A bank of air valves rides on a robot arm's tool plate and needs a cover that a fitter can take off without undoing a hose.

Datum: the plate's lower left corner, front face. The plate is 8 mm thick.
- M3 threads: in the left edge 12 and 135 mm up; in the lower edge 50 and 135 mm to the right.
- Valves: 76 wide, 70 high, 39 mm deep, centred 72 right and 80 up; fittings add 7 mm above and at both sides. Below them a regulator, 21 to 45 mm up, stands 41 mm deep.
- Left and right: four 4 mm hoses and two leads each, 85 to 105 mm up, 8 to 18 mm ahead.
- From above: three 6 mm lines, centred 55 right, 12 ahead, 8 mm apart.
- A rib 4 mm wide, 119.5 right, stands 1.5 mm into the plate's rear and runs on below its lower edge.

Valves exhaust inside. The arm rises at 1 m/s and travels sideways at up to 1.2 m/s. 150 a year.

The hoses decide the shape. Each side wall has a notch 36 mm high that is open toward the plate, so the box pulls straight off forward past connected hoses. The top has a slot 32 mm wide, open the same way, for the three lines. Bare 1.2 mm edges would chafe the hoses as the arm moves, so each side notch gets a self-adhesive rubber edge strip for 1.2 mm sheet after coating. The strip narrows the notch by 1 mm above and below, which still leaves at least 5 mm to the hoses. It ends 1 mm ahead of the plate, because its lip has no room between the left wall and the plate's edge.

It is one blank of 1.2 mm DC01, laser-cut, folded to a shallow tray and powder-coated. It is 155 mm wide, 156 high and 48 deep, which leaves nearly 6 mm over the regulator.

The left and lower walls run on 8 mm over the plate's edges and take four M3 screws there. The right and upper walls stop at its front face. A small notch in the lower wall clears the rib. An 18 x 12 mm window low on the left lets the exhaust air out.

The model, in OpenSCAD:

```openscad
// Valve box. The plate's lower left front corner lies at x = -110, y = 0, z = -475; forward is -y, up is +z.

$fn = 96;
eps = 0.1;

CLEARANCE_M3 = 3.4;
COVER_T = 1.2;
BEND_R = 2;
RAIL_W = 15;
DATUM_W = 4;  // width and height of the rib in the plate's rear
DATUM_H = 1.5;
DATUM_X = (RAIL_W + DATUM_W) / 2;
CHAIN_X = -55;
TOOL_W = 220;
TOOL_T = 8;
TOOL_FROM = -475;
TOOL_TO = -320;
BOX_W = 154;
BOX_D = 48;
BOX_SCREWS_Z = [-463, -340];
BOX_SCREWS_X = [-60, 25];
BOX_NOTCH = [34, 36];
BOX_NOTCH_Z = -380;
BOX_NOTCH_R = 5;

half = COVER_T / 2;
relief = COVER_T + BEND_R + 1;
left = -TOOL_W / 2 - half;
right = BOX_W - TOOL_W / 2 - half;
low = TOOL_FROM - half;
top = TOOL_TO - half;
face = half - BOX_D;

function about(width, middle = 0) = [middle - width / 2, middle + width / 2];

function arc(centre, r, from, to, steps = $fn / 4) =
    [for (i = [0:steps]) let (a = from + (to - from) * i / steps) centre + r * [cos(a), sin(a)]];

// A box between two values along each axis.
module block(x, y, z) {
    translate([x[0], y[0], z[0]])
        cube([x[1] - x[0], y[1] - y[0], z[1] - z[0]]);
}

// Section of a bent strip: two walls, from and to, joined by the front face.
// The first wall ends at y = TOOL_T, the second at y = 0.
module folded(from, to) {
    bend = BEND_R + half;
    a = [from + bend, face + bend];
    b = [to - bend, face + bend];
    polygon(concat(
        [[from - half, TOOL_T]],
        arc(a, BEND_R + COVER_T, 180, 270),
        arc(b, BEND_R + COVER_T, 270, 360),
        [[to + half, 0], [to - half, 0]],
        arc(b, BEND_R, 360, 270),
        arc(a, BEND_R, 270, 180),
        [[from + half, TOOL_T]]
    ));
}

module rounded_rectangle(w, h, r) {
    offset(r = r) square([w - 2 * r, h - 2 * r], center = true);
}

// Cuts a y-z outline through the side wall at x.
module side_cut(x) {
    translate([x, 0, 0])
        rotate([90, 0, 90])
            linear_extrude(COVER_T + 2 * eps, center = true)
                children();
}

module sheet() {
    translate([0, 0, low + relief])
        linear_extrude(top - low - 2 * relief)
            folded(left, right);
    translate([right - relief, 0, 0])
        rotate([0, -90, 0])
            linear_extrude(right - left - 2 * relief)
                folded(low, top);
    for (wall = [[left, low, TOOL_T], [right, top, 0]]) {
        block(about(COVER_T, wall[0]), [face + relief, wall[2]], [low + 1, top - 1]);
        block([left + 1, right - 1], [face + relief, wall[2]], about(COVER_T, wall[1]));
    }
}

difference() {
    sheet();

    for (x = [left, right])
        side_cut(x)
            translate([0, BOX_NOTCH_Z])
                rounded_rectangle(2 * BOX_NOTCH[0], BOX_NOTCH[1], BOX_NOTCH_R);  // open behind: the box comes off past its hoses; rubber edge strip after coating

    side_cut(left) {
        translate([-24, TOOL_FROM + 36])
            rounded_rectangle(18, 12, 1);  // exhaust
        for (z = BOX_SCREWS_Z)
            translate([TOOL_T / 2, z])
                circle(d = CLEARANCE_M3);
    }

    block(about(32, CHAIN_X), [-24, eps], about(COVER_T + 2 * eps, top));
    block(about(DATUM_W + 2, DATUM_X), [TOOL_T - DATUM_H - 1, TOOL_T + eps], about(COVER_T + 2 * eps, low));

    for (x = BOX_SCREWS_X)
        translate([x, TOOL_T / 2, low])
            cylinder(d = CLEARANCE_M3, h = COVER_T + 2 * eps, center = true);
}
```
